- Keeps a rubber belt from running off the side of a crawler's end wheel; one on each face of the wheel.
- Wheel rim: 210 mm outside, 178 mm inside, 70 mm wide. Each face has four M5 threads on a 194 mm circle, at 45° to the axes.
- Belt: 66 mm wide, 8 mm thick, with ribs 5 mm high outside.
- The wheel's recess, 178 mm across, must stay open for a swing arm.
- Side push of the belt in a turn: about 200 N.
- Sea water with sand; 160 rings a year.

A separate ring lets the wheel's rim do without flanges of its own, and a worn flange can be replaced alone.

The ring is 236 mm across, so it stands 13 mm above the rim: level with the tips of the belt's ribs, and no higher, so it doesn't meet an obstacle before the belt does. Its bore matches the recess at 178 mm, which leaves the arm's way open.

At 4.76 mm the sheet takes the M5 countersinks, about 2.9 mm deep, with metal left under the heads. The flush heads have nothing to catch weed or the belt's edge. The belt pushes the ring away from the rim, so the four screws hold it, and it bends between them. Taken as a straight beam of 137 mm from screw to screw, with all 200 N at its middle, it bears 200 × 137 / 4 = 6850 N mm. On a section of 29 × 4.76 mm that makes about 63 MPa, a third of the yield of 5052-H32, about 190 MPa. Right beside a screw, the push levers the ring on the edge of its bore and pulls the screw with 200 × 29 / 8 = 725 N at most, which an M5 screw bears easily.

Laser-cut 5052 suits a flat ring and resists sea water. Tumbling rounds the edge that the rubber rubs on, and hard anodising all over slows the wear by sand.

The model, in OpenSCAD:

```openscad
// Flange ring.

$fn = 96;

RECESS_D = 178;
RING_D = 236;
RING_T = 4.76;
RING_SCREWS = 4;
RING_CIRCLE = 194;
CLEAR = 5.5;  // M5
SINK = 11.2;  // ISO 10642 head
eps = 0.01;

// A countersunk clearance hole through the ring, its head at the top.
module clearance() {
    r = CLEAR / 2;
    head = SINK / 2;
    rotate_extrude()
        polygon([
            [0, -eps],
            [r, -eps],
            [r, RING_T - (head - r)],
            [head + eps, RING_T + eps],
            [0, RING_T + eps]
        ]);
}

module flange_ring() {
    difference() {
        linear_extrude(RING_T)
            difference() {
                circle(d = RING_D, $fn = 360);
                circle(d = RECESS_D, $fn = 360);
            }
        for (k = [0 : RING_SCREWS - 1])
            rotate([0, 0, 45 + 360 * k / RING_SCREWS])
                translate([RING_CIRCLE / 2, 0, 0])
                    clearance();
    }
}

flange_ring();
```
